Inside a vacuum valve's closing spring, on the air side of its bellows, one part must guide the stem and stop the valve when open. Make 1,500 a year. Heights are from the end face of the housing's boss, toward the valve plate.

- Boss: aluminium, 21.5 mm across, with a 15.5 H7 bore going 14.65 mm down to a floor.
- An O-ring 12 x 2 for the stem lies on that floor. It needs 2.65 mm of height and must be held in, hot or cold.
- Stem: 11.95 mm, stainless steel, moving 13 mm over 2 million cycles.
- Spring: 23.1 mm inside, working round the part. It must not buckle sideways.
- The plate's flat underside comes down from 49 mm and must stop at 36 mm, with up to 1,400 N.
- Temperature up to 100 °C.

Three jobs lie on one axis here, so one turned piece does them all. CuSn12 bronze runs well on a greased stainless stem and withstands the plate's blows. The grease is needed: 2 million cycles are 52 km of sliding.

The shank is 12 mm long, which leaves the O-ring its 2.65 mm. At 15.55 mm it is 0.05 mm larger than the bore. This press fit alone holds the seal in, so the shank is finished to a close tolerance and has a tapered lead. With the shank at js7, ±0.009 mm, at least 0.023 mm of press is left in the H7 bore. At 100 °C the aluminium boss outgrows the bronze by about 0.007 mm, so the fit still grips.

Above the boss the bush is 21.5 mm across, flush with it. That leaves the spring 0.8 mm all round: free to move, but kept straight. A shoulder rests on the boss and passes the stop load to the housing.

It stands 36 mm high, where the plate must stop. The end face has about 216 mm², so 1,400 / 216 = 6.5 MPa. The stem is guided over the full 48 mm, four times its diameter. The bore is made 12.02 mm because pressing closes it slightly.

The part in build123d (millimetres):

```python
"""Guide bush."""

from build123d import *

COVER_H = 13
HOUSING_H = 50
EDGE = 0.5
SEAT_Z = 64
STROKE = 13
STEM_D = 12
BUSH_D = 15.5
SHANK_L = 12
BOSS_D = 21.5
BOSS_Z = 65
PRESS = 0.05
Z_BODY = COVER_H + HOUSING_H
Z_SEAT = Z_BODY + SEAT_Z
BUSH_L = Z_SEAT - COVER_H - BOSS_Z - STROKE
BUSH = [(BUSH_D - 0.3, -SHANK_L), (BUSH_D + PRESS, 0.6 - SHANK_L), (BUSH_D + PRESS, 0), (BOSS_D, 0, EDGE), (BOSS_D, BUSH_L - 1), (BOSS_D - 1, BUSH_L)]
BUSH_BORE = STEM_D + 0.4 * PRESS  # closes again where the bush is pressed in


def section(corners):
    """The half section that a turned outline encloses."""
    with BuildSketch() as half:
        Polygon(*[(c[0] / 2, c[1]) for c in dict.fromkeys(corners)], align=None)
        for d, z, radius in (c for c in corners if len(c) == 3):
            fillet(half.vertices().sort_by_distance((d / 2, z, 0))[0], radius)
    return Plane.XZ * half.face()


def to_axis(corners, bore=0):
    """The half section between an outline and the axis, or a plain bore."""
    return section([(bore, corners[0][1]), *corners, (bore, corners[-1][1])])


with BuildPart() as bush:
    revolve(to_axis(BUSH, BUSH_BORE), Axis.Z)

result = bush.part
```
